- A level stiffener inside a tall welded box column; two are fitted, 500 and 850 mm above the floor.
- Datum: the column's centre. Inside, the box measures 446 mm front to back and 376 mm across.
- The side walls are 12 mm thick and run from 178 to 1,220 mm above the floor. They carry 22 kN between them.
- The upper stiffener also has a 25 mm thick plate standing on it and welded to it, across the full width, 35 to 60 mm behind the front wall's inner face.
- The box's corner seams run past both stiffeners.
- Indoors, painted, no machining after welding.
- 60 a year.

At heights of 500 and 850 mm the two ribs split the 1,042 mm side walls into panels of 322, 340 and 360 mm, so a thin wall can't bow over its full height. Each is a 10 mm plate of mild steel, laser cut to 446 × 376 mm so that it fills the box and sets the side walls' distance while they are welded.

The four corners are cut back by 16 mm, which keeps the rib clear of the column's corner seams. The middle has an opening of 200 × 220 mm with 25 mm corner radii. It leaves a rim 123 mm wide at front and back and 78 mm at the sides. The standing plate needs the first 60 mm behind the front wall, so it rests on solid metal across the whole width. One cut shape serves both heights.

The model, in FreeCAD:

```python
"""Tail rib."""

import FreeCAD as App
import Part
from FreeCAD import Vector

WALL, RIB = 12, 10  # column walls and inner ribs
WELD_RELIEF = 8
TAIL_L = 470
TAIL_W = 400
TAIL_INSIDE = TAIL_W - 2 * WALL
TAIL_RIB_OPENING = (200, 220)


def upright_edges(shape):
    return [e for e in shape.Edges if e.BoundBox.ZLength > RIB / 2]


def rib(length, width, opening, x=0):
    """A level plate between a column's walls, its corners cut back from their seams; its opening lies at x."""
    plate = Part.makeBox(length, width, RIB, Vector(-length / 2, -width / 2, 0))
    plate = plate.makeChamfer(2 * WELD_RELIEF, upright_edges(plate))
    window = Part.makeBox(opening[0], opening[1], RIB, Vector(x - opening[0] / 2, -opening[1] / 2, 0))
    window = window.makeFillet(25, upright_edges(window))
    return plate.cut(window)


result = rib(TAIL_L - 2 * WALL, TAIL_INSIDE, TAIL_RIB_OPENING)
Part.show(result)
```
